Inside each half of a foam model wing, two carbon tubes have to be tied together. You are designing the inboard one of the two ties. We use two per aircraft, so 40 a year.

Datum: the axis of a 12 mm square tube that passes straight through the tie. A 15 mm square tube passes 70.3 mm ahead of it at the same height, slanted 21.5° in plan. Both are threaded through by hand and glued with epoxy. In the hardest turn the 15 mm tube pushes up or down with 35 N.

The tie stands upright in a slot in the foam, cut from the wing's underside. That surface comes as close as 12.3 mm below the axis, and nothing may stick out. Above the axis there is 20 mm of wing. Along the wing, keep it under 10 mm thick.

The tubes should bear on closed holes, so that the glue is never pulled apart. That makes the tie a flat plate with two windows. Birch plywood, 6 mm thick, is light, takes epoxy well and is laser cut with square corners in one pass.

The height is 24 mm, centred on the axis, which just stays inside the wing's underside. The straight tube gets a 12.2 mm square hole. The slanted one needs more width: 15 / cos 21.5° + 6 x tan 21.5° + 0.2 = 18.7 mm, by 15.2 mm high. The 0.2 mm of play lets wet tubes slide through.

Above and below the larger hole 4.4 mm of wood remains. With 35 N in the middle of an 18.7 mm span, that strap sees about 8 MPa, against roughly 40 MPa at failure. With 7 mm of wood beyond each hole, the plate is 99.7 mm long.

The model, in FreeCAD:

```python
"""Inner rib, drawn lying flat: from the 12 mm tube's axis, the plate's x points forward and its y up.

The y of a rib or a spar is its place along the wing, from the aircraft's middle.
"""

from math import atan2, cos, degrees, radians, sin, tan
import FreeCAD as App
import Part
from FreeCAD import Vector

SPAN = 1900
POD_W = 300  # also the span of the straight centre section
ROOT_CHORD = 455
TIP_CHORD = 265
TIP_SETBACK = 362
ROOT_Y = POD_W / 2
TIP_Y = SPAN / 2
CROSS_SPAR = 12
WING_SPAR = 15
CROSS_SPAR_X = -300
QUARTER_ROOT_X = -ROOT_CHORD / 4
QUARTER_TIP_X = -TIP_SETBACK - TIP_CHORD / 4
SPAR_SWEEP = degrees(atan2(QUARTER_ROOT_X - QUARTER_TIP_X, TIP_Y - ROOT_Y))
INNER_RIB_Y = 445
RIB_T, RIB_H, RIB_R = 6, 24, 3
RIB_END = 7  # plywood beyond each hole
RIB_PLAY = 0.2  # of the holes over the tubes


def on_spar(run):
    """(x, y) on the left wing spar's line, run from the root face."""
    return QUARTER_ROOT_X - run * sin(radians(SPAR_SWEEP)), ROOT_Y + run * cos(radians(SPAR_SWEEP))


def rib_holes(y):
    """(x from the cross spar, width, height) of both holes in the rib at y; the wing spar passes at a slant."""
    sweep = radians(SPAR_SWEEP)
    wing_x = on_spar((y - ROOT_Y) / cos(sweep))[0] - CROSS_SPAR_X
    return [(0, CROSS_SPAR + RIB_PLAY, CROSS_SPAR + RIB_PLAY),
            (wing_x, WING_SPAR / cos(sweep) + RIB_T * tan(sweep) + RIB_PLAY, WING_SPAR + RIB_PLAY)]


def rib_ends(y):
    """Rear and front end of the rib at y, from the cross spar."""
    return [x + way * (width / 2 + RIB_END) for (x, width, _), way in zip(rib_holes(y), (-1, 1))]


y = INNER_RIB_Y

rear, front = rib_ends(y)
plate = Part.makeBox(front - rear, RIB_H, RIB_T, Vector(rear, -RIB_H / 2, -RIB_T / 2))
plate = plate.makeFillet(RIB_R, [e for e in plate.Edges if e.BoundBox.ZLength > RIB_T / 2])
for x, width, height in rib_holes(y):
    plate = plate.cut(Part.makeBox(width, height, 2 * RIB_T, Vector(x - width / 2, -height / 2, -RIB_T)))

result = plate
Part.show(result)
```
